Between a carriage plate and the ball bearing of the wheel below it we need a spacer that holds them 6.0 mm apart, 400 a year.

An upright M5 bolt runs through everything and clamps with up to 2 kN. Below lies a 625 bearing: its inner ring is 8.5 mm outside, its outer ring turns with the wheel, and the seal between them must not be touched. Above lies the flat underside of a 5 mm aluminium plate. In half the places the plate's hole is Ø5.1 round the bolt; in the others it is Ø7.2 and its centre lies 0.8 mm off the bolt's axis. One design should serve both. Up to Ø15 is free. Drinks drip in the area.

The two ends have different jobs, so the spacer is stepped. It is turned from stainless 303, which cuts freely and stands the drips, and is faced to 6.0 mm.

The lower end is Ø8 for 1 mm. It bears on the inner ring alone and stays clear of the seal. Its area round the Ø5.1 bore is 30 mm², so 2 kN gives 67 MPa.

A cone then widens it to Ø12 for the plate. The larger hole reaches 0.8 + 3.6 = 4.4 mm from the bolt's axis. A radius of 6 mm still leaves at least 1.6 mm of land round it, so one spacer suits both kinds of hole. The clamp force spreads over about 72 mm² there, 28 MPa on the aluminium.

CAD program (CadQuery, mm):

```python
"""Wheel spacer. Its small end bears on the inner ring alone"""

import cadquery as cq

WHEEL_SPACER_D = 12
WHEEL_SPACER = 6
WHEEL_HOLE = 5.1

bore, r = WHEEL_HOLE / 2, WHEEL_SPACER_D / 2

# The outline (radius, z) of a round piece.
result = (
    cq.Workplane("XZ")
    .polyline([(bore, 0), (4, 0), (4, 1), (r, 2), (r, WHEEL_SPACER), (bore, WHEEL_SPACER)])
    .close()
    .revolve(360, (0, 0, 0), (0, 1, 0))
)
```
